The air pump of a toy-brick robot has its own 9 V block, covered by this hood. An air tank and a lead plug stand on top.

Datum: the middle of the hood's rim; x lengthwise, z up.
- Outline within 8 x 4 studs of 8 mm; top at z 19.2, with studs 4.86 across and 1.7 high.
- The floor has a lip 61.26 x 29.26 and 2.0 high. The hood grips it by friction.
- Battery: 48.5 x 26.5 x 17.5, standing at z 0, its middle at x -5.2. The last 2.0 toward +x are only its terminals, at half height; its case ends at x 17.05.
- The plug draws current from two brass studs at (28, 12) and (20, 4): heads 4.86 across, shanks 2.4, riveted from below to heads 3.6 across and 1.0 high.
- A push switch goes through the end at +x, at y 8, z 9.6. Its M5 bush is 4.4 long and takes a 2.5 mm nut.
- One a year.

One hood a year means printing. I use tough resin and stand it on its rim, so the outside of the top and the studs stay free of support marks. The ceiling needs supports inside the hood; their stumps are sanded flush, for the battery and the rivets.

The outside is 63.8 x 31.8, which leaves 0.1 mm free inside the grid on each side. Walls of 1.3 make the inside 61.2 x 29.2, and the floor's lip is 0.06 larger, so it grips. The top is 1.3 thick as well, which leaves 0.4 mm over the battery. The rivets hang 1.0 below the top, but the nearer one begins at x 18.2, 1.15 mm beyond the battery's case.

The switch needs a thin wall too: its bush is 4.4 long and the nut takes 2.5, so at most 1.9 is left. Its hole is 5.3.

At the two contact places the printed studs are left out. Each has a 2.6 hole for the brass shank, with a lead-in that clears the radius under the head. Some of the other thirty studs hold the plug and the plates under the tank.

CAD program (build123d, mm):

```python
"""Battery box. A studded hood over the 9 V block, with holes for two contact studs in its top and for a switch in its end."""

from build123d import *

PITCH = 8.0
PLATE = 3.2
BRICK = 3 * PLATE
PLAY = 0.1  # off every outer face
STUD_D, STUD_H, STUD_BORE = 4.86, 1.7, 3.0
EASE = 0.3  # the lead-in of the studs, and of the holes for the brass ones
CONTACT_SHANK = 2.4  # contact studs are turned from brass
BOX_L, BOX_W, BOX_H, BOX_WALL = 8 * PITCH - 2 * PLAY, 4 * PITCH - 2 * PLAY, 2 * BRICK, 1.3
BOX_PINS = [(28, 12), (20, 4)]
BOX_SWITCH = (8, BOX_H / 2)
BOX_SWITCH_D = 5.0
UP = (Align.CENTER, Align.CENTER, Align.MIN)
ALONG_X = Rot(0, 90, 0)


def prism(outline, low, high):
    """An outline swept along z from low to high."""
    with BuildPart() as solid:
        extrude(Pos(0, 0, low) * outline, amount=high - low, dir=(0, 0, 1))
    return solid.part


def turned(points, axis=Axis.Z):
    """A solid of revolution from (radius, height) points, about z or about x."""
    with BuildPart() as solid:
        with BuildSketch(Plane.XZ):
            Polygon(*(points if axis == Axis.Z else [(h, r) for r, h in points]), align=None)
        revolve(axis=axis)
    return solid.part


def rectangle(length, width, radius=0):
    with BuildSketch() as outline:
        RectangleRounded(length, width, radius) if radius else Rectangle(length, width)
    return outline.sketch


def studs(nx, ny, z, hollow=False):
    r, bore = STUD_D / 2, STUD_BORE / 2 if hollow else 0
    stud = turned([(bore, z), (r, z), (r, z + STUD_H - EASE), (r - EASE, z + STUD_H), (bore, z + STUD_H)])
    with BuildPart() as row:
        with GridLocations(PITCH, PITCH, nx, ny):
            add(stud)
    return row.part


def stud_seat():
    """A lead-in under z = 0 for a contact stud, which also clears the radius under its head."""
    return turned([(0, 0), (CONTACT_SHANK / 2 + EASE, 0), (0, -CONTACT_SHANK / 2 - EASE)])


with BuildPart() as piece:
    add(prism(rectangle(BOX_L, BOX_W), 0, BOX_H))
    add(prism(rectangle(BOX_L - 2 * BOX_WALL, BOX_W - 2 * BOX_WALL), 0, BOX_H - BOX_WALL), mode=Mode.SUBTRACT)
    add(studs(8, 4, BOX_H))
    with Locations(*[(x, y, BOX_H) for x, y in BOX_PINS]):
        Cylinder(STUD_D / 2 + PLAY, 2 * STUD_H, align=UP, mode=Mode.SUBTRACT)
        Cylinder(CONTACT_SHANK / 2 + PLAY, 4 * BOX_WALL, mode=Mode.SUBTRACT)
        add(stud_seat(), mode=Mode.SUBTRACT)
    with Locations(Pos(BOX_L / 2, *BOX_SWITCH) * ALONG_X):
        Cylinder(BOX_SWITCH_D / 2 + 0.15, 4 * BOX_WALL, mode=Mode.SUBTRACT)

result = piece.part
```
